The speed of a pneumatic indexing table is set by a needle in a small valve block. We need the fitting that closes the block's valve bore and guides the needle. Heights are from the block's top face, which is 32 x 16 mm with the bore in its middle.

- Block: M10 x 1 thread from 2 to 7.5 mm deep, below a seal seat 11 mm across and 2 mm deep. An air way opens into the bore from 6 mm down and must stay clear.
- Needle: a 6.1 mm collar carrying an O-ring of 1 mm cord in a groove 4.6 mm across, then an M5 x 0.5 stem. When shut, the collar reaches from 6 mm below the face to 0.5 mm below it.
- The needle rises 3 mm from shut and must then stop; it may never come out under pressure.
- A 2.5 mm locknut on the stem bears on this part and must loosen below a knob 14.5 mm up.
- Dry air, 8 bar at most, no leaks.
- 300 a year; fitted with hand tools.

This fitting seals the block, guides the needle and limits its travel. At 8 bar the air lifts it with 95 mm² x 0.8 = 76 N, which is little for an M10 thread in aluminium. I turn it from 7075 bar and mill the hexagon.

The threaded end is 6 mm long and stops where the air way begins. Its top 2 mm are a groove 8.5 mm across. In the 11 mm seat that leaves 1.25 mm for an O-ring of 1.5 mm cord, a squeeze of 17%.

The needle enters from below into a 6.2 mm bore, which gives its seal 0.8 mm of room. The bore ends in a shoulder 2.5 mm above the face. There the collar stops, 3 mm up from shut, so the needle cannot be screwed out upward.

Above the shoulder come 7 mm of M5 x 0.5. The top, at 9.5 mm, leaves 5 mm under the knob for a 2.5 mm locknut. The hexagon is 14 mm across flats, its corners turned to 16 so that they do not overhang the block.

CAD program (CadQuery, mm):

```python
"""Throttle gland."""

import math

import cadquery as cq

SEAL_W = 2
SEAL_DEEP = 2.5

GLAND_THREAD, GLAND_L, GLAND_AF, GLAND_HEX, NECK_D, GLAND_TOP, GLAND_BORE = 10, 6, 14, 2.5, 12, 9.5, 6.2
GLAND_GROOVE = GLAND_THREAD + 1 - SEAL_DEEP
STEM_D = 5

# Section (r, z), with the seal groove under the head
section = [
    (GLAND_BORE / 2 + 0.3, -GLAND_L),
    (GLAND_THREAD / 2 - 0.7, -GLAND_L),
    (GLAND_THREAD / 2, -GLAND_L + 0.7),
    (GLAND_THREAD / 2, -SEAL_W),
    (GLAND_GROOVE / 2, -SEAL_W),
    (GLAND_GROOVE / 2, 0),
    (16 / 2, 0),
    (16 / 2, GLAND_HEX - 0.5),
    (16 / 2 - 0.5, GLAND_HEX),
    (NECK_D / 2, GLAND_HEX),
    (NECK_D / 2, GLAND_TOP - 0.7),
    (NECK_D / 2 - 0.7, GLAND_TOP),
    (STEM_D / 2, GLAND_TOP),
    (STEM_D / 2, GLAND_HEX),
    (GLAND_BORE / 2, GLAND_HEX),
    (GLAND_BORE / 2, -GLAND_L + 0.3),
]
body = cq.Workplane("XZ").polyline(section).close().revolve(360, (0, 0), (0, 1))

# Spanner flats
flats = (
    cq.Workplane("XY")
    .circle(GLAND_AF)
    .polygon(6, GLAND_AF / math.cos(math.radians(30)))
    .extrude(GLAND_HEX)
)

result = body.cut(flats)
```
